Inside a blimp's gondola, this part holds a 390 g battery of 138 x 44 x 27 mm on a flat deck; the battery slides in through a hatch at the stern and may be 3 mm oversize to each side and above. Four soft foam strips, 5 mm thick, are stuck inside the bay, two under the roof and one on each side, and two foam pads on the hatch press the battery forward. Measured aft from the battery's front end, on the deck's centre line, the deck has screw holes for 2.9 mm screws at 44 and 100 mm, 34 mm to each side. Electronics stand on the deck from 28 mm off the centre line, except between 24 and 51 mm and between 83 and 109 mm. The battery warms in use, and its 24 x 15.5 mm plug lies above it, 124 mm from the front, and must not press on it.

The deck can serve as the floor, so the bay is only a front wall, two sides and a roof, 1.4 mm thick. It leaves 3.5 mm on each side and above for a large or swollen battery. The foam strips, squeezed from 5 to 3.5 mm, keep a battery of normal size from shaking; one that is 3 mm oversize leaves them only 0.5 mm, and goes in without them. The front wall stops the battery, and the hatch's pads hold it there. The bay ends at the rear screws, so 34 mm of the battery stands out of it at the stern. A 0.5 mm chamfer at the mouth leads it in.

A tongue 20 mm wide runs 32 mm aft from the roof and keeps the plug off the battery. Four tabs, 2 mm thick, reach the screws through the gaps between the electronics.

It is printed in PETG, standing on its front wall, so that sides, roof and tongue all grow upward. The same position explains two shapes: the tabs' front edges slope at 45 degrees, and the air windows are diamonds. Neither needs support.

CAD program (build123d, mm):

```python
"""Pack bay. x runs aft, with the battery's front end at x = 24; y = 0 is the deck's centre line, and z = 0 the deck's top."""

import math
from build123d import *

FRAME_Y = 31
FRAME_T = 6
KEEL_SCREW_X, DECK_SCREW_X = (-38, 68, 124), (3, 68, 124)
PACK_X = 93
PACK_L = 138
PACK_W = 44
PACK_H = 27
BAY_PLAY = 3.5
BAY_WALL = 1.4
BAY_TAB = 8
BAY_TAB_T = 2
BAY_W, BAY_H = PACK_W + 2 * BAY_PLAY, PACK_H + BAY_PLAY
PAD_T = 12
PAD_Y = 16
CLEAR_3 = 3.4
HIGH = (Align.CENTER, Align.CENTER, Align.MAX)
SIDES = (-1, 1)


def holes(places, d, depth, lead_in=0):
    """Holes that run from each place along its -z."""
    with Locations(*places):
        Cylinder(d / 2, depth, align=HIGH, mode=Mode.SUBTRACT)
        if lead_in:
            Cone(d / 2, d / 2 + lead_in, lead_in, align=HIGH, mode=Mode.SUBTRACT)


def block(x0, x1, y0, y1, z0, z1, mode=Mode.ADD):
    with Locations(((x0 + x1) / 2, (y0 + y1) / 2, (z0 + z1) / 2)):
        Box(abs(x1 - x0), abs(y1 - y0), abs(z1 - z0), mode=mode)


def at_height(points, z):
    return [(x, y, z) for x, y in points]


KEEL_SCREWS, DECK_SCREWS = ([(x, side * (FRAME_Y + FRAME_T / 2)) for x in row for side in SIDES] for row in (KEEL_SCREW_X, DECK_SCREW_X))

front, rear, half, high = PACK_X - PACK_L / 2, DECK_SCREW_X[-1] + BAY_TAB / 2, BAY_W / 2, BAY_H
with BuildPart() as bay:  # z up from the deck; the pack slides in from the hatch, against the front wall
    block(front - BAY_WALL, rear, -half - BAY_WALL, half + BAY_WALL, 0, high + BAY_WALL)
    with BuildSketch():
        for x, y in DECK_SCREWS[2:]:
            root, tip = math.copysign(half, y), y + math.copysign(BAY_TAB / 2, y)
            Polygon(*[(x - BAY_TAB / 2 - abs(tip - root), root), (x + BAY_TAB / 2, root), (x + BAY_TAB / 2, tip), (x - BAY_TAB / 2, tip)][::1 if y > 0 else -1], align=None)
    extrude(amount=BAY_TAB_T)
    block(front, rear, -half, half, 0, high, Mode.SUBTRACT)
    chamfer(bay.edges().group_by(Axis.X)[-1].filter_by(lambda e: abs(e.center().Y) < half + 0.1 and 1 < e.center().Z < high + 0.1), 0.5)
    block(rear - 1, PACK_X + PACK_L / 2 - 2, -PAD_Y + PAD_T / 2, PAD_Y - PAD_T / 2, high, high + BAY_WALL)  # keeps the plug off the pack
    chamfer(bay.edges().group_by(Axis.X)[-1].sort_by(Axis.Z)[0], 0.4)
    holes(at_height(DECK_SCREWS[2:], BAY_TAB_T), CLEAR_3, BAY_TAB_T)
    for plane, size in ((Plane.XY.offset(high), 20), (Plane.XZ.shift_origin((0, 0, high / 2 + 1)), 13)):  # windows for air
        with BuildSketch(plane):
            with Locations(((front + rear) / 2, 0)), GridLocations(33, 0, 3, 1):
                Rectangle(size, size, rotation=45)
        extrude(amount=half + BAY_WALL, both=True, mode=Mode.SUBTRACT)

result = bay.part
```
